A motor shaft and a gear's cam do not quite line up. This floating piece carries the torque between them. Heights are from the end of the shaft's hub.

- Hub below: steel, 12 mm diameter, with a slot 3 mm wide and 1.8 mm deep right across it, along y.
- Cam above: steel, 12.6 mm bore with its floor at 1.8 mm. In the floor is a slot along x, 3 mm wide, 12.2 mm long over its round ends and 1.8 mm deep.
- The two axes may lie 0.2 mm apart, and the hub may stand 0.2 mm high.
- The 5 mm motor shaft passes through the middle.
- Torque 0.4 N m, reversing, up to 3,000 rpm, greased. Play in each slot: 0.04 mm at most.
- 1,500 a year.

Both neighbours are steel and the lugs slide a little on every turn, so the disc is phosphor bronze: a different metal that runs well on greased steel. It is turned from bar, a lug is milled on each side, and it is tumbled.

The lugs stand square to each other, one for each slot. They are 2.97 mm wide, for 0.03 mm of play, and 11.6 mm long, which leaves 0.3 mm at each end of the cam's slot for the offset. At 1.6 mm high they stay at least 0.2 mm off the slot floors.

The plate between them is 12 mm across and 1.5 mm thick, with 0.3 mm round it and above it. The shaft gets a 5.6 mm hole.

Each half of the cam's lug bears on about 1.9 mm² at 3.35 mm from the axis. At 0.4 N m that is 60 N, or 31 MPa, which is modest for bronze.

The model, in FreeCAD:

```python
"""Coupling disc. One lug slides in the cam's slot, the other, square to it, in the hub's."""

import FreeCAD as App
import Part
from FreeCAD import Vector

LEAD = 0.3  # lead-in of the lugs
MOTOR_SHAFT_D = 5
COUPLING_D = 12
COUPLING_DISC_H = 1.5
FLOAT = 0.3
SHAFT_HOLE_D = MOTOR_SHAFT_D + 2 * FLOAT
SLOT_W = 3
SLOT_L = 12.2
LUG_W, LUG_L, LUG_H = SLOT_W - 0.03, SLOT_L - 2 * FLOAT, 1.6

r = LUG_W / 2
x = LUG_L / 2 - r
slot = Part.Face(Part.Wire([
    Part.LineSegment(Vector(-x, -r, 0), Vector(x, -r, 0)).toShape(),
    Part.Arc(Vector(x, -r, 0), Vector(x + r, 0, 0), Vector(x, r, 0)).toShape(),
    Part.LineSegment(Vector(x, r, 0), Vector(-x, r, 0)).toShape(),
    Part.Arc(Vector(-x, r, 0), Vector(-x - r, 0, 0), Vector(-x, -r, 0)).toShape(),
]))

disc = Part.makeCylinder(COUPLING_D / 2, COUPLING_DISC_H)
top_lug = slot.translated(Vector(0, 0, COUPLING_DISC_H)).extrude(Vector(0, 0, LUG_H))
bottom_lug = slot.rotated(Vector(0, 0, 0), Vector(0, 0, 1), 90).extrude(Vector(0, 0, -LUG_H))
disc = disc.multiFuse([top_lug, bottom_lug]).removeSplitter()

top = COUPLING_DISC_H + LUG_H
ends = [e for e in disc.Edges
        if abs(e.CenterOfMass.z + LUG_H) < 1e-4 or abs(e.CenterOfMass.z - top) < 1e-4]
disc = disc.makeChamfer(LEAD, ends)
disc = disc.cut(Part.makeCylinder(SHAFT_HOLE_D / 2, top + LUG_H + 2, Vector(0, 0, -LUG_H - 1)))

result = disc
Part.show(result)
```
